Six bottles, a waste box and a sunk well share one work surface in a liquid dispenser. Corrosive spills on it may leave only into the well. Sixty a year.

Datum: top surface, middle of the cabinet; x right, y back.
- Window panes at x ±393; corner posts fill |x| over 368 in front of y -310.
- Front cross member under it, M4 screws at y -327, x ±100 and ±300.
- Upright wall at y 111, M4 screws from behind at x ±110 and ±330, 12 mm up.
- A kerb 10 mm high is welded across at y -309.
- The well, 316 mm wide, from y -300 to -23, is welded under it.
- Bottle seats, cups that drain into the well, welded in: 60 mm at (±112, 53), 74 mm at (±190, 49), 140 mm at (±314, 18).
- The waste box drops in with a 108 x 68 mm step, corners 6 mm, at (0, 43). A plate of 118 x 78 mm, welded tight under the sheet, closes the opening below the box.
- Load: about 8 kg of bottles.

Salt solutions and tight welds point to stainless 304, as long as spills are rinsed off soon: chlorides that dry on it cause pitting, which 316L resists better. At 1.5 mm it can be laser-cut, bent and welded to the seats without burning through.

The sheet is a shallow tray. Its sides turn up 10 mm, level with the kerb. The back turns up 20 mm, because it must also hold four clinch nuts 12 mm above the surface. Behind the posts the tray is 783 mm wide, which leaves 1.5 mm to each pane. In front of the kerb it narrows to 732 mm, passes between the posts and lies on the cross member.

Seat holes are 0.2 mm larger than the seats, close enough to weld without filler gaps. The narrowest web between two seats, the 60 and the 74 mm one, is 11 mm. The waste opening is 108.6 x 68.6 mm, so the box drops in with 0.3 mm play on each side.

The surface is flat, without fall, so the last film of a spill has to be wiped toward the well. What seeps into the hollow under the waste box cannot drain at all: after a spill the box has to be lifted out, and the hollow rinsed and wiped dry.

CAD program (build123d, mm):

```python
"""Deck. A tray whose top lies on z = 0; with the kerb it has a rim all round, so that a spill can leave only for the well. The welds in its corners and the sealant along wall, posts and the cabinet's front sheet are not drawn"""

from build123d import *

UP = (0, 0, 1)
RIGHT = (1, 0, 0)
BACK = (0, 1, 0)
SIDES = (-1, 1)
HIGH = (Align.CENTER, Align.CENTER, Align.MAX)
CLEAR = {3: 3.4, 4: 4.5, 5: 5.5}
CLINCH_HOLE = {3: 4.2, 4: 5.4}
ROOF_SHIM = 2
WIDTH = 800
PLATE = 1.5
BORDER_W = 32
SKIN_X = WIDTH / 2 - BORDER_W - ROOF_SHIM
TUBE = 30
FRAME_Y = 340
INNER_Y = FRAME_Y - TUBE
SILL_SCREWS_X, SILL_SCREW_Y = (-300, -100, 100, 300), -327
DECK_Z, DECK_X, WALL_Y, DECK_RIM, DECK_BACK = 175, 391.5, 111, 10, 20
KERB_Y = 1 - INNER_Y
DECK_SCREWS_X, DECK_SCREW_Z = (-330, -110, 110, 330), 187
WELL_W = 316
WELL_FRONT = -300
WELL_BACK = -23
WASTE_Y = 43
WASTE_L = 114
WASTE_W = 74
WASTE_R = 9
WASTE_STEP = 3
BOTTLES = {"Large": (314, 18, 136, 264, 118), "Medium": (190, 49, 70, 138, 72), "Small": (112, 53, 56, 100, 50)}
SEAT_T = 1


def on(point, axis=UP, across=None):
    """A place whose z points along the axis."""
    return Plane(point, x_dir=across, z_dir=axis).location


def block(x, y, z, mode=Mode.ADD):
    """A box between two values on each axis."""
    with Locations((sum(x) / 2, sum(y) / 2, sum(z) / 2)):
        Box(abs(x[1] - x[0]), abs(y[1] - y[0]), abs(z[1] - z[0]), mode=mode)


def holes(points, axis, d, depth):
    """Holes that enter faces which look along the axis."""
    with Locations(*[on(p, axis) for p in points]):
        Cylinder(d / 2, depth, align=HIGH, mode=Mode.SUBTRACT)


def folded(line, t, radii=None):
    """Section of a folded sheet: one face follows the line, the metal lies to its left, and the inside radius is t unless given."""
    points = [Vector(*p) for p in line]
    normals = [Vector(0, 0, 1).cross(b - a).normalized() for a, b in zip(points, points[1:])]
    pairs = list(zip(normals[:1] + normals, normals + normals[-1:]))
    other = [p + (a + b) * t / (1 + a.dot(b)) for p, (a, b) in zip(points, pairs)]
    with BuildSketch(mode=Mode.PRIVATE) as section:
        Polygon(*[(p.X, p.Y) for p in points + other[::-1]], align=None)
        for k, radius in enumerate(radii or [t] * (len(line) - 2), 1):
            outer, inner = (points[k], other[k]) if pairs[k][0].cross(pairs[k][1]).Z > 0 else (other[k], points[k])
            fillet(section.vertices().sort_by_distance(outer)[0], radius + t)
            fillet(section.vertices().sort_by_distance(inner)[0], radius)
    return section.sketch


def along_x(section, x0, x1, mode=Mode.ADD):
    """Extrudes a (y, z) section."""
    extrude(Plane.YZ.offset(x0) * section, amount=x1 - x0, dir=RIGHT, mode=mode)


def along_y(section, y0, y1, mode=Mode.ADD):
    """Extrudes an (x, z) section."""
    extrude(Plane.XZ.offset(-y0) * section, amount=y1 - y0, dir=BACK, mode=mode)


def seat_bore(size):
    return BOTTLES[size][2] + 2


t, side = PLATE, (KERB_Y, WALL_Y - 2 * PLATE)
with BuildPart() as deck:
    block((-SKIN_X, SKIN_X), (-FRAME_Y, side[0]), (-t, 0))
    along_y(folded([(-DECK_X, DECK_RIM), (-DECK_X, -t), (DECK_X, -t), (DECK_X, DECK_RIM)], t), *side)
    along_x(folded([(side[1] - 10, -t), (WALL_Y, -t), (WALL_Y, DECK_BACK)], t), 2 * t - DECK_X, DECK_X - 2 * t)
    for s in SIDES:
        block((s * DECK_X, s * (DECK_X - t)), (side[1], WALL_Y - t - 0.2), (t, DECK_RIM))
    block((t + 0.2 - DECK_X, DECK_X - t - 0.2), (WALL_Y - t, WALL_Y), (t, DECK_BACK))
    with BuildSketch():
        with Locations((0, (WELL_FRONT + WELL_BACK) / 2)):
            RectangleRounded(WELL_W, WELL_BACK - WELL_FRONT, 1)
        with Locations((0, WASTE_Y)):
            RectangleRounded(WASTE_L - 2 * WASTE_STEP + 0.6, WASTE_W - 2 * WASTE_STEP + 0.6, WASTE_R - WASTE_STEP)
        for size, (x, y, *_) in BOTTLES.items():
            with Locations((-x, y), (x, y)):
                Circle(seat_bore(size) / 2 + SEAT_T + 0.1)
        with Locations(*[(x, SILL_SCREW_Y) for x in SILL_SCREWS_X]):
            Circle(CLEAR[4] / 2)
    extrude(amount=-t, mode=Mode.SUBTRACT)
    holes([(x, WALL_Y, DECK_SCREW_Z - DECK_Z) for x in DECK_SCREWS_X], BACK, CLINCH_HOLE[4], t)

result = deck.part
```
